A sealed outdoor case for a zoom camera, hung by one flank from a tilting shaft. Datum: lens axis at the tilt axis; x toward the shaft, y up, z forward.

- Shaft hub meets the flank at x = 64: spigot 28 mm, four M4 on a 36 mm circle.
- Front plate at z = 116: M3 at (±57, ±29) and (0, 57.5). Rear plate at z = -156: M3 at (±57, ±29). Each seals on 3 mm foam, to be squeezed to 2.
- Inside: camera module 50 x 60 mm; wiper motor, 22 mm across, centred at (10, -47) behind the front plate.
- Module's carrier: two M4 through the bottom, z = -40 and 2.
- Sunshade: M3 on top and on the outer flank, z = -138 and 88.
- Condensed water must be drainable at both ends.
- A hand loads the tail with 200 N.
- 150 a year.

A constant section with two flat ends suits an extrusion: 6063, sawn, milled on the ends, bored and tapped. It has no lengthwise joint to seal.

The wiper motor reaches 58 mm below the lens. With 3 mm of air and a 3 mm wall, the case is 128 mm across. Its corners are cut by 35 mm.

The two flanks are 6 mm thick, because they hold threads. The hand's 200 N at 156 mm twists the hub joint with 31 N m, or 433 N on each M4: 18 MPa in the hole's wall.

Five ribs of 10 mm run the whole length and take the end screws. Each ends in a 6 mm pad that stands 2 mm beyond the case. The plates seat on these pads, so the foam is squeezed by a third however hard the screws are turned. The top rib also gives the sunshade's upper screws their depth.

Four M4 threads in the bottom, two near each end, serve for draining. A screw on a sealing ring keeps each closed until then.

The part in CadQuery (millimetres):

```python
"""Right housing."""

import math
import cadquery as cq


class Holes:
    def __init__(self, points, normal, d, depth, kind="plain"):
        self.points = points
        self.normal = normal
        self.d = d
        self.depth = depth
        self.kind = kind


LEFT = (0, 1, 0)
RIGHT = (0, -1, 0)
UP = (0, 0, 1)
DOWN = (0, 0, -1)


def cos(angle):
    return math.cos(math.radians(angle))


def grid_of(xs, ys, zs):
    return [(x, y, z) for x in xs for y in ys for z in zs]


def pair(half, middle=0):
    return middle - half, middle + half


PITCH = {3: 0.5}  # ISO 261
CORE = {3: 2.5}
CLEAR = {4: 4.5}  # ISO 273
TAP_RUNOUT = 3  # pitches drilled past a blind thread
FOAM_FITTED = 2
OCTAGON = (64, 29)
CASE_WALL = 3
CASE_SIDE = 6
CASE_Z = (-156, 116)
CAMERA_PILOT = 28
CAMERA_HUB_SCREWS = pair(36 / 2 * cos(45))
CAP_SCREWS = [(x, y) for x in pair(57) for y in pair(29)]
BEZEL_SCREWS, CASE_RIB = CAP_SCREWS + [(0, 57.5)], 10
CASE_PAD = 6  # each rib ends in a pad: cap and bezel seat on these, and squeeze a soft foam gasket by a third all round
CASE_TAPS = [
    Holes([(x, y, CASE_Z[1]) for x, y in BEZEL_SCREWS], UP, 3, 9, "tap"),
    Holes([(x, y, CASE_Z[0]) for x, y in CAP_SCREWS], DOWN, 3, 9, "tap"),
]
SHADE_SCREWS = (-138, 88)
CRADLE_HOLES = Holes(grid_of([0], [-OCTAGON[0]], (-40, 2)), RIGHT, CLEAR[4], CASE_WALL)
CASE_DRAINS = Holes(grid_of(pair(21), [-OCTAGON[0]], (-140, 95)), RIGHT, 4, CASE_WALL, "thread")  # their screws come out to drain and purge a housing


def octagon(x, y, cut):
    half = [(x - cut, -y), (x, cut - y), (x, y - cut), (x - cut, y)]
    return half + [(-u, -v) for u, v in half]


def drill(body, *sets):
    for holes in sets:
        for point in holes.points:
            mouth = cq.Workplane(cq.Plane(origin=point, normal=holes.normal))
            body = body.cut(mouth.circle(holes.d / 2).extrude(-holes.depth))
            if holes.kind == "tap":
                depth = holes.depth + TAP_RUNOUT * PITCH[holes.d]
                body = body.cut(mouth.circle(CORE[holes.d] / 2).extrude(-depth))
    return body


def case_body():
    half, flat = OCTAGON
    diagonal = half + flat - CASE_WALL / cos(45)
    x, y = half - CASE_SIDE, half - CASE_WALL
    length = CASE_Z[1] - CASE_Z[0] - 2 * FOAM_FITTED
    base = cq.Workplane("XY", origin=(0, 0, CASE_Z[0] + FOAM_FITTED))

    outside = base.polyline(octagon(half, half, half - flat)).close().extrude(length).edges("|Z").fillet(3)
    inside = base.polyline(octagon(x, y, x + y - diagonal)).close().extrude(length).edges("|Z").fillet(1)
    ribs = base.pushPoints(BEZEL_SCREWS).circle(CASE_RIB / 2).extrude(length)
    return outside.cut(inside).union(ribs)


def shade_seats(side):
    """Where the sunshade's standoffs stand on the left (1) or right (-1) housing."""
    return [
        Holes(grid_of([0], [OCTAGON[0]], SHADE_SCREWS), LEFT, 3, 7, "tap"),
        Holes(grid_of([side * OCTAGON[0]], [0], SHADE_SCREWS), (side, 0, 0), 3, CASE_SIDE, "thread"),
    ]


def hub_taps(side):
    return Holes(grid_of([-side * OCTAGON[0]], CAMERA_HUB_SCREWS, CAMERA_HUB_SCREWS), (-side, 0, 0), 4, CASE_SIDE, "thread")


side = -1

pads = (
    cq.Workplane("XY", origin=(0, 0, CASE_Z[0]))
    .pushPoints(BEZEL_SCREWS)
    .circle(CASE_PAD / 2)
    .extrude(CASE_Z[1] - CASE_Z[0])
)
housing = case_body().union(pads)
pilot = Holes([(-side * OCTAGON[0], 0, 0)], (-side, 0, 0), CAMERA_PILOT, CASE_SIDE)
housing = drill(housing, pilot, hub_taps(side), CRADLE_HOLES, CASE_DRAINS, *CASE_TAPS, *shade_seats(side))

result = housing
```
